The front plate of our seat frame is 4 mm thick and narrow in the middle, and it twists when the seat's hinges are pulled: 1,000 N fore or aft at each end, 110 mm above the plate. We want a stiffener on top of it, one per seat, 12,000 a year.

Measure from the plate's top face on the centre line, x forward from the frame's rear fixings. The plate's rear edge is at x 269; its front edge in the middle is at x 296.5. The hinge uprights have inner faces at y ±168.5. A 4 mm web stands on the plate beside each upright, starting at x 321.5 and running inward and backward at 16° for 96 mm.

Flange nuts, 17.9 mm across and 8 high, sit at (299, ±152) and are tightened from above with a socket. The frame is welded and open to rain.

In the middle, where the plate is narrowest, the brace lies flat on it and makes it 7 mm thick in all. It is 3 mm S235, bent in a progressive die; mild steel will do, since it stiffens and isn't the main load path.

From y = ±65 the ends rise at 6° to the uprights. They meet them some 11 mm above the plate, so brace, plate and web form a wedge. As drawn its rear is open, and it resists twist less than two sheets lying together and welded along both edges: at y = 100, where the brace is 31 mm wide, 31 × (4³ + 3³) / 3 = 940 mm⁴ against 31 × 7³ / 3 = 3,540 mm⁴. Before it is made, each wedge needs a 3 mm strip on edge along its rear, 2 mm high at y = ±85 and 10 mm at y = ±158, welded to brace and plate, with the weld alone closing the rest toward the middle. That makes a tube as far as the notch, of about 8,900 mm⁴ at y = 100. The last 10 mm beside the upright must stay open at the rear, to drain and to let paint through: the notch lets rain in from above, and with the rear shut it would stand some 9 mm deep round the nut.

The front edge follows the web's 16°, so a weld can run along it. Near each upright the brace is notched back to a strip about 10 mm wide along the rear edge. This leaves at least 2.5 mm round the nut's flange, enough for a socket.

The part in OpenSCAD (millimetres):

```openscad
// Brace. Lies on the plate in the middle, and rises along the gussets to the towers, notched for the nuts.

$fn = 96;
eps = 0.01;

FRONT_T = 4;
FRONT_X = [269, 330.5];
TOWER_Y = 168.5;
BRACE_T = 3;
BRACE_FOLD = 65;
BRACE_SLOPE = 6;
BRACE_HORN = 80;  // x, and distances from the fold
BRACE_NOTCH = [283, 60];
BRACE_TAIL = 279;
GUSSET_SKEW = 16;
PIVOT_X = 321.5;

rear = FRONT_X[0];
h = BRACE_T / 2;
stub = 5;
run = cos(BRACE_SLOPE);
rise = sin(BRACE_SLOPE);
reach = (TOWER_Y - BRACE_FOLD - h * rise) / run;

// Front edge along the gusset, at distance s from the fold
function gusset_x(s) =
    PIVOT_X - FRONT_T / 2 * cos(GUSSET_SKEW) - (reach - s) * run * tan(GUSSET_SKEW) - h * rise;

front = gusset_x(stub);
horn = gusset_x(BRACE_HORN);
bend = BRACE_FOLD - (BRACE_T + h) * tan(BRACE_SLOPE / 2);  // where the bend starts

// Arc of radius r that rounds corner p between its neighbours a and b
function rounded(a, p, b, r) =
    let (
        u = (a - p) / norm(a - p),
        v = (b - p) / norm(b - p),
        half = acos(u * v) / 2,
        c = p + (u + v) / norm(u + v) * r / sin(half),
        t = p + u * r / tan(half) - c,
        start = atan2(t[1], t[0]),
        sweep = (180 - 2 * half) * sign(cross(v, u)),
        n = ceil($fn * abs(sweep) / 360)
    )
    [for (i = [0:n]) c + r * [cos(start + sweep * i / n), sin(start + sweep * i / n)]];

// The wing's outline, with its outer corners and the notch rounded;
// its straight stub runs on past the middle of the brace
module outline() {
    root = -BRACE_FOLD - stub;
    points = [
        [rear, root], [front, root], [front, stub],
        [horn, BRACE_HORN], [horn - 3, BRACE_HORN + 1],
        BRACE_NOTCH, [BRACE_TAIL, reach], [rear, reach]
    ];
    radii = [0, 0, 0, 1.5, 1.5, 3, 1.5, 1.5];
    n = len(points);
    polygon([
        for (i = [0:n - 1])
            each radii[i] == 0
                ? [points[i]]
                : rounded(points[(i + n - 1) % n], points[i], points[(i + 1) % n], radii[i])
    ]);
}

// Outline of one half, cut square to the slope
module wing() {
    translate([0, BRACE_FOLD, h])
        rotate([BRACE_SLOPE, 0, 0])
            linear_extrude(8 * BRACE_T, center = true)
                outline();
}

// Half of the bent sheet, from the middle to just past the tower end; inside radius BRACE_T
module half_profile() {
    steps = 4;
    end = [BRACE_FOLD + (reach + 1) * run, h + (reach + 1) * rise];
    polygon([
        [-eps, 0],
        for (i = [0:steps])
            let (a = BRACE_SLOPE * i / steps)
            [bend + 2 * BRACE_T * sin(a), 2 * BRACE_T * (1 - cos(a))],
        end + h * [rise, -run],
        end + h * [-rise, run],
        for (i = [steps:-1:0])
            let (a = BRACE_SLOPE * i / steps)
            [bend + BRACE_T * sin(a), BRACE_T * (2 - cos(a))],
        [-eps, BRACE_T]
    ]);
}

module sheet() {
    translate([rear - 1, 0, 0])
        rotate([90, 0, 90])
            linear_extrude(horn - rear + 2)
                for (side = [0, 1])
                    mirror([side, 0])
                        half_profile();
}

intersection() {
    sheet();
    union() {
        wing();
        mirror([0, 1, 0]) wing();
    }
}
```
